This cover closes the spur gears of an outdoor valve actuator and must keep out water at IP67. Coordinates are in mm from the output axis, heights from the joint. The housing's rim runs from x = -90 to 138, 88 wide and 108 over the motor, with M5 holes at (125, ±39.5), (10, ±38) and (-72, ±38). Gears reach a height of 9.7. Those at (66.5, 0), (28, 0) and (-7.8, 14.1) are loose on their axles and must not slide off. The motor pinion's 15 mm hub reaches 17.7 at (88, 0), and the worm's 12 mm shaft 13.2 at (-50, 0). At (28, 0) a turning 15 mm hub reaches 23.2; a hand key enters its socket, which is open right down to the axle, from outside, through a 22 mm opening in a 3 mm wall that a dust plug closes. 2,000 a year.

The shape has many bosses and steps, and repeats 2,000 times a year, so it is die-cast in A380. Only the joint face, which takes a flat gasket, and the seal's seat are machined.

A band 14 mm high follows the rim. Over the taller hubs a crown rises to 24 mm, with sides leaning 35°, so the cover is deep only where it must be. The crown's roof is 3.5 mm thick, or 2.7 mm in a shallow sunk band, and the walls of the 14 mm band have 1.1° of draft.

The plug keeps out only dust, so the water seal is a 15 × 26 × 7 mm shaft seal on the turning hub, in a 26 mm seat. The boss round it, and two ring-shaped bosses over the other loose gears, end at 10.3 mm. That is 0.6 mm above the gears, which keeps them on their axles.

The seal stops water outside the hub, but not in the key's socket. From a socket that is open down to the axle, water runs through the 0.02 mm gap round the axle into the gear room, and the hand drive misses IP67. The hand gear's designer is therefore asked to end the socket in a closed floor 2 mm thick, from 10.7 to 12.7 mm high, just above the axle. That leaves 10.5 mm of socket for the key and the broach's chips. The hub's outside, on which the seal runs, stays the same, so the cover suits it without a change.

The screws sit in notches, on seats 9 mm high.

The part in FreeCAD (millimetres):

```python
"""Gear cover."""

import FreeCAD as App
import Part
from FreeCAD import Vector
from math import acos, atan2, cos, degrees, hypot, radians, sin, tan

DRAFT = 1.1
NOSE_X = 138
NOSE = [(NOSE_X, 30), (127, 45), (88, 54)]
GEAR_CASE = [*NOSE, (65, 54), (44, 44), (-75, 44), (-90, 30)]
GEAR_CROWN = [(125, 20), (93, 47), (66, 47), (44, 38), (-61, 38), (-85, 18)]
GEAR_PANEL = [(107, 11), (87, 25), (-54, 25), (-75, 11)]
GEAR_SCREWS = [(125, 39.5), (10, 38), (-72, 38), (-72, -38), (10, -38), (125, -39.5)]
BAND_H = 14
CROWN_H = 24
GEAR_SEAT = 9
PLUG_D = 47
PLUG_HOLE = 22
PLUG_WALL, HAND_SEAL, HAND_SEAL_Z = 3, (15, 26, 7), 10.5
MOTOR_X = 88
HAND_X = 28
WORM_X = -50
SPUR_M = 1
SPUR_W = 10
PINION_Z = 18
IDLER_Z = 25
HAND_Z = 52
FINAL_Z = 64
UP, DOWN = Vector(0, 0, 1), Vector(0, 0, -1)


def polar(r, angle):
    return r * cos(radians(angle)), r * sin(radians(angle))


def mirrored(half):
    return [Vector(u, v, 0) for u, v in [*half, *[(u, -v) for u, v in reversed(half)]]]


def corners(points):
    """Each corner with the directions of the sides before and after it."""
    before, after = points[-1:] + points[:-1], points[1:] + points[:1]
    return [(b, (b - a).normalize(), (c - b).normalize()) for a, b, c in zip(before, points, after)]


def moved_in(points, distance):
    """The corners of an outline whose sides all move in."""
    return [p + (w - u) * (distance / u.cross(w).z) for p, u, w in corners(points)]


def outline(points, z, outer=0, inner=0):
    """Closed wire at height z, with radii for its outer and inner corners."""
    bends = []
    for p, u, w in corners(points):
        r = outer if u.cross(w).z > 0 else inner
        half_turn = u.getAngle(w) / 2
        trim = r * tan(half_turn)
        middle = p + (w - u).normalize() * (r / cos(half_turn) - r)
        bends.append((r, p - u * trim, middle, p + w * trim))
    edges = []
    for (r, start, middle, end), following in zip(bends, bends[1:] + bends[:1]):
        if r > 0:
            edges.append(Part.Arc(start, middle, end).toShape())
        edges.append(Part.LineSegment(end, following[1]).toShape())
    return Part.Wire(edges).translated(Vector(0, 0, z))


def tapered(half, z, height, taper, corner=0):
    """Upright block that narrows upwards."""
    points = mirrored(half)
    inset = height * tan(radians(taper))
    inner = max(corner, 0.02)  # inner corners open into cones, from next to nothing if sharp
    foot = outline(points, z, corner, inner)
    tip = outline(moved_in(points, inset), z + height, max(corner - inset, 0), inner + inset)
    return Part.makeLoft([foot, tip], True, True)


def bosses(z, way, places, d, height):
    """Drafted round bosses, d across at their tips."""
    base = d / 2 + height * tan(radians(DRAFT))
    return [Part.makeCone(base, d / 2, height, Vector(u, v, z), way) for u, v in places]


def gear_room(wall, boss, z, inset):
    """Outline of what lies inside the gear case's wall and screw bosses."""
    points = moved_in(mirrored(GEAR_CASE), wall + inset)
    room = Part.Face(outline(points, 0, 1 - inset, 1 + inset)).extrude(Vector(0, 0, 5))
    r = boss + inset
    room = room.cut([Part.makeCylinder(r, 7, Vector(u, v, -1)) for u, v in GEAR_SCREWS]).removeSplitter()
    # upright edges where the bosses meet the wall
    edges = [
        e
        for e in room.Edges
        if e.BoundBox.ZLength > 4
        and any(abs(hypot(e.CenterOfMass.x - u, e.CenterOfMass.y - v) - r) < 0.01 for u, v in GEAR_SCREWS)
    ]
    room = room.makeFillet(1 - inset, edges)
    floor = min(room.Faces, key=lambda f: f.CenterOfMass.z)
    return floor.OuterWire.translated(Vector(0, 0, z))


def slot(u, v, z, r):
    """Slot outline that runs outwards from a screw."""
    angle = degrees(atan2(v, (u - 10) / 4))
    along, side = Vector(*polar(1, angle), 0), Vector(*polar(r, angle + 90), 0)
    a = Vector(u, v, z)
    b = a + along * 12
    return Part.Wire([
        Part.LineSegment(a - side, b - side).toShape(),
        Part.Arc(b - side, b + along * r, b + side).toShape(),
        Part.LineSegment(b + side, a + side).toShape(),
        Part.Arc(a + side, a - along * r, a - side).toShape(),
    ])


def second_idler():
    near, far, span = SPUR_M * (HAND_Z + IDLER_Z) / 2, SPUR_M * (FINAL_Z + IDLER_Z) / 2, HAND_X - WORM_X
    u, v = polar(near, degrees(acos((near**2 + span**2 - far**2) / (2 * near * span))))
    return HAND_X - u, v


SHAFTS = [(MOTOR_X, 0), (MOTOR_X - SPUR_M * (PINION_Z + IDLER_Z) / 2, 0), (HAND_X, 0), second_idler(), (WORM_X, 0)]


def gear_cover_casting():
    inside, reach = CROWN_H - 3.5, CROWN_H - 3.5 - SPUR_W - 0.3
    cover = tapered(GEAR_CASE, 0, BAND_H, DRAFT, 3)
    cover = cover.makeFillet(1.5, [e for e in cover.Edges if e.CenterOfMass.z > BAND_H - 0.01])
    cover = cover.fuse(tapered(GEAR_CROWN, BAND_H, CROWN_H - BAND_H, 35)).removeSplitter()

    # sunk band round the panel
    panel = mirrored(GEAR_PANEL)
    band = Part.Face(outline(panel, CROWN_H - 0.8)).extrude(Vector(0, 0, 0.8))
    band = band.cut(Part.Face(outline(moved_in(panel, 6.5), CROWN_H - 1)).extrude(Vector(0, 0, 2)))
    band = band.cut(Part.makeCylinder(PLUG_D / 2 - 1, 2, Vector(HAND_X, 0, CROWN_H - 1)))
    cover = cover.cut(band)

    # room for the gears, and bosses that keep them on their pins
    room_h = BAND_H - 3
    room = Part.makeLoft(
        [gear_room(3.5, 9, 0, 0), gear_room(3.5, 9, room_h, room_h * tan(radians(DRAFT)))], True, True
    )
    room = room.fuse(tapered(GEAR_CROWN, BAND_H - 6.5, inside - BAND_H + 6.5, 35)).removeSplitter()
    room = room.cut(bosses(inside, DOWN, GEAR_SCREWS, 18.4, inside))
    room = room.cut(bosses(inside, DOWN, [(HAND_X, 0)], HAND_SEAL[1] + 6, reach))
    room = room.cut(bosses(inside, DOWN, SHAFTS[1::2], 12, reach))
    room = room.fuse(bosses(0, UP, SHAFTS[1::2], 6, inside)).removeSplitter()
    cover = cover.cut(room)

    cover = cover.cut(bosses(CROWN_H, DOWN, [(HAND_X, 0)], PLUG_HOLE, PLUG_WALL))
    cover = cover.cut(bosses(0, UP, [(HAND_X, 0)], PLUG_HOLE + 2, CROWN_H - PLUG_WALL))

    r = 12.5 / 2
    seat_r = r - (CROWN_H - GEAR_SEAT) * tan(radians(DRAFT))
    for u, v in GEAR_SCREWS:
        cover = cover.cut(Part.makeLoft([slot(u, v, GEAR_SEAT, seat_r), slot(u, v, CROWN_H, r)], True, True))
    return cover.cut(bosses(GEAR_SEAT, DOWN, GEAR_SCREWS, 5.5, GEAR_SEAT))


cover = gear_cover_casting()
cover = cover.cut(Part.makeCylinder(HAND_SEAL[1] / 2, HAND_SEAL_Z + HAND_SEAL[2], Vector(HAND_X, 0, 0)))

result = cover.removeSplitter()
Part.show(result)
```
